- Hinges one side of a clear 4 mm plastic lid and reports when the lid is shut.
- Datum: the pivot axis with the lid shut; x to the rear, z up.
- Side wall: 2.5 mm outboard of the arm, with a friction washer between. Spring washers press from inside; all are 24 mm across, on an 11.9 mm journal.
- Lid: underside at z = 17; M4 screws at x = -154 and -7, 18.5 mm inboard of the arm's outer face.
- Stop heads on the wall, 8.5 mm across: at (-154, -10.3) for shut, and (-47.4, -36) for open at 110°.
- Switch: its plunger points down at x = 48, about 8 mm inboard, and must be pressed to z = -11 when shut.
- Load: half of a 0.8 kg lid, whose weight acts 165 mm ahead of the pivot.
- Dry room; 300 a year.

The arm has to hold the lid, meet two stops and press a switch. A single 2 mm DC01 sheet does it all, laser-cut, bent and powder coated.

Its upper edge turns inward as a 165 mm flange under the lid. This spreads the two screws' load on the plastic and stiffens the arm. Ahead of the pivot the lower edge lies at z = -6, where it rests on the shut stop.

Behind the pivot a tail runs to x = 58. It rises as the lid comes down, so a 12 mm wide tab bent from its top edge pushes the plunger up at the end of closing. When the lid opens, the tab drops away and the switch lets go. At 110° the tail's lower edge, at z = -28, meets the other stop.

The pivot hole is reamed to 12 mm, 0.1 mm over the journal, so that the lid does not rattle. The sheet stays flat round it for the friction washers.

The part in OpenSCAD (millimetres):

```openscad
// Far lid arm. An angle under the lid's edge. A tab on its tail presses an interlock when shut; the tail meets a stop when open.

$fn = 96;

SHEET = 2;
LID_T = 4;
CLEAR_M4 = 4.5;
INSIDE = 404;
HALF = INSIDE / 2;
LID = [[-181, 754], [-210, 821], [-160, 890], [88, 890]];
LID_PIVOT = [69, 869];
LID_SCREW_X = [-85, 62];
LID_SCREW_Y = 181;
// about the pivot
LID_ARM_TOP = LID[3][1] - LID_T - LID_PIVOT[1];
LID_ARM_LOW = -6;
LID_TAIL = [58, -11, -28];
HINGE_GAP = 2.5;
PLUNGER_TIP = 9;
INTERLOCK = [LID_PIVOT[0] + 48, LID_PIVOT[1] + LID_TAIL[1] + PLUNGER_TIP];
PIVOT_D = 12;
eps = 0.01;

// A flange that leaves the plate's edge upward at (x, z), and bends toward -y at a radius of t.
module flange(x, z, length, t, height) {
    steps = 24;
    translate([x, 0, z])
        rotate([0, -90, 180])
            linear_extrude(length, center = true)
                polygon(concat(
                    [[-eps, 0]],
                    [for (i = [0:steps]) let (a = 90 * i / steps) [2 * t * sin(a), 2 * t * (1 - cos(a))]],
                    [[2 * t, height], [t, height]],
                    [for (i = [0:steps]) let (a = 90 - 90 * i / steps) [t * sin(a), 2 * t - t * cos(a)]],
                    [[-eps, t]]
                ));
}

nose = LID_SCREW_X[0] - LID_PIVOT[0] - 10;
heel = LID_SCREW_X[1] - LID_PIVOT[0] + 8;
top = LID_ARM_TOP - 2 * SHEET;
tail = LID_TAIL[0];
upper = LID_TAIL[1] - 2 * SHEET;
lower = LID_TAIL[2];
reach = HALF - HINGE_GAP - LID_SCREW_Y;

module pivot() {
    rotate([90, 0, 0])
        cylinder(d = PIVOT_D, h = 2 * INSIDE, center = true);
}

module screws() {
    for (x = LID_SCREW_X)
        translate([x - LID_PIVOT[0], -reach, 0])
            cylinder(d = CLEAR_M4, h = INSIDE);
}

module plate() {
    fillet = 3;
    rotate([90, 0, 0])
        linear_extrude(SHEET)
            offset(r = fillet) offset(delta = -fillet)  // outer corners
                offset(r = -fillet) offset(delta = fillet)  // inner corners
                    polygon([
                        [nose - 4, top], [nose - 4, LID_ARM_LOW], [-22, LID_ARM_LOW], [3, lower],
                        [tail, lower], [tail, upper], [16, upper], [12, top]
                    ]);
}

module arm() {
    difference() {
        union() {
            plate();
            flange((nose + heel) / 2, top, heel - nose, SHEET, reach + 7);
            flange(INTERLOCK[0] - LID_PIVOT[0], upper, 12, SHEET, 14);
        }
        pivot();
        screws();
    }
}

arm();
```
